Design the pipe that carries fill water down into an open plating tank, 762 mm square inside. One design serves both tanks of the bench: alkaline cleaner in one, dilute sulphuric acid in the other, both at 15 to 50 °C. We need 40 a year.

Heights are from the tank floor. The pipe hangs from a 1/2 in schedule 80 PVC socket elbow, whose mouth faces down at 771 mm and whose socket is 22 mm deep. Its axis is 23 mm from the tank's left wall. The rim is at 756 mm, and just above it the deck's edge overhangs that wall by 6 mm. 

Flow is 19 l/min. A full bath is 651 mm deep. To limit splashing and foam, the outlet must be covered before the bath is half full. Bath liquid must not siphon back up the pipe, even from a brim-full tank.

An outlet under the liquid keeps splashing down, but it also makes a siphon possible, so this pipe needs an air hole.

I saw it from 1/2 in schedule 80 PVC pipe. PVC suits both baths, where stainless would fail in the acid, and it cements straight into the elbow. 

At 485 mm long, it ends 308 mm above the floor, so the outlet is covered at 47% of full depth. I go no deeper because a siphon stops once the level falls to the outlet, limiting the loss if the hole blocks.

That hole is 4 mm across, drilled through one wall 28 mm below the top end. Only 15 mm of pipe shows between rim and elbow. The hole sits there with its lower edge 7 mm above the rim, so even a brim-full bath leaves it open. It faces away from the near wall, so water escaping during filling lands in the tank and not on the deck's edge.

The part in OpenSCAD (millimetres):

```openscad
// Drop pipe, drawn upward from its outlet at z = 0, with the tank's near wall toward +y.
// FILL_Z (the elbow's middle), DROP_END_Z and SIPHON_Z are heights above the bench's underside, which is 152.3 below the tank floor.

$fn = 96;

FILL_OD = 21.3;  // 1/2 in
FILL_WALL = 3.7;
FILL_LAY = 14;  // a fitting's middle to its socket's floor
FILL_Z = 959;
DROP_END_Z = 460;
SIPHON_HOLE = 4;  // lets air into each drop pipe above its tank's rim
SIPHON_Z = 917;
eps = 0.01;

module pipe(od, wall, length) {
    difference() {
        cylinder(d = od, h = length);
        translate([0, 0, -eps])
            cylinder(d = od - 2 * wall, h = length + 2 * eps);
    }
}

difference() {
    pipe(FILL_OD, FILL_WALL, FILL_Z - FILL_LAY - DROP_END_Z);
    translate([0, -FILL_OD / 2 - eps, SIPHON_Z - DROP_END_Z])
        rotate([-90, 0, 0])
            cylinder(d = SIPHON_HOLE, h = FILL_OD / 2 + eps);
}
```
